A circuit breaker's wire terminal needs a moving clamp that draws a wire of up to 6.4 mm, or a 4 x 1.5 mm comb-bar pin, against a fixed copper tongue 8 mm wide and 1.2 mm thick. An M5 screw turns in place in front of the tongue, its tip bearing on it, and must pull the clamp forward; at 2 Nm this is 2 / (0.2 x 0.005) = 2,000 N. Taking the tongue's wire face as datum, the plastic pocket ends 9.3 mm behind and 23.8 mm in front. It is 14 mm wide and leaves 9.4 mm along the wire, and its walls must keep the clamp from turning. With six terminals in each breaker, we need 3 million a year, for indoor use.

I surround tongue and wire with a closed loop, so the 2,000 N stays between screw, tongue and loop and never loads the plastic. Three million a year suits a progressive die: 2 mm DC01 strip, 9 mm wide, is stamped and folded.

One 2 mm wall would hold only 2.5 turns of M5 thread. I therefore overlap the strip's ends in front and tap through both laps, which gives about 4 mm, or 5 turns. The screw through both laps also keeps the fold from opening.

Inside, the loop is 9.6 mm wide, 0.8 mm clear of the tongue on each side. Outside it is 13.6 mm, so the pocket's walls, 0.2 mm away, stop it turning. Fully back, it opens 7.2 mm for the 6.4 mm wire.

In bending, the rear wall sees about 2,000 x 9.6 / 8 / 6 = 400 MPa; 1.5 mm strip would see about 710 MPa. The front laps, weakened by the hole, see at least as much. Soft DC01 would not hold 400 MPa, so the cage is case hardened, then zinc plated. This is to be tested.

The model, in OpenSCAD:

```openscad
// Cage. The origin is on the screw's axis, midway through the inner front lap; y runs backward, z along the wire.
// With the cage fully back, the tongue's wire face is at y = 2.25.

$fn = 96;

BEND_R = 1;
CAGE_T = 2;
CAGE_L = 9;
CAGE_W = 11.6;
CAGE_DEPTH = 10.5;
SCREW_D = 5;
CAGE = [[-3.8, 0], [CAGE_W / 2, 0], [CAGE_W / 2, CAGE_DEPTH], [-CAGE_W / 2, CAGE_DEPTH],
        [-CAGE_W / 2, -CAGE_T - 0.05], [4.5, -CAGE_T - 0.05]];

function heading(a, b) = atan2(b[1] - a[1], b[0] - a[0]);
function right(h) = [sin(h), -cos(h)];

// One bend of a line at b, moved d to the right; r is the middle line's radius.
function bend(a, b, c, r, d) =
    let (h = heading(a, b),
         turn = (heading(b, c) - h + 540) % 360 - 180,
         s = sign(turn),
         centre = b - r * tan(abs(turn) / 2) * [cos(h), sin(h)] - s * r * right(h),
         steps = ceil($fn * abs(turn) / 360))
    [for (i = [0 : steps]) centre + (s * r + d) * right(h + turn * i / steps)];

// A line with round corners, moved d to the right.
function side(line, r, d) =
    let (n = len(line))
    [line[0] + d * right(heading(line[0], line[1])),
     for (i = [1 : n - 2]) each bend(line[i - 1], line[i], line[i + 1], r, d),
     line[n - 1] + d * right(heading(line[n - 2], line[n - 1]))];

// An even band along a middle line, with round corners.
module band(line, thickness) {
    r = BEND_R + thickness / 2;
    inner = side(line, r, -thickness / 2);
    outer = side(line, r, thickness / 2);
    polygon(concat(outer, [for (i = [len(inner) - 1 : -1 : 0]) inner[i]]));
}

// A strip bent along a middle line.
module strip(line, thickness, width) {
    linear_extrude(height = width, center = true)
        band(line, thickness);
}

difference() {
    strip(CAGE, CAGE_T, CAGE_L);
    rotate([90, 0, 0])
        cylinder(h = 4 * CAGE_T, r = SCREW_D / 2, center = true);  // M5 through both laps
}
```
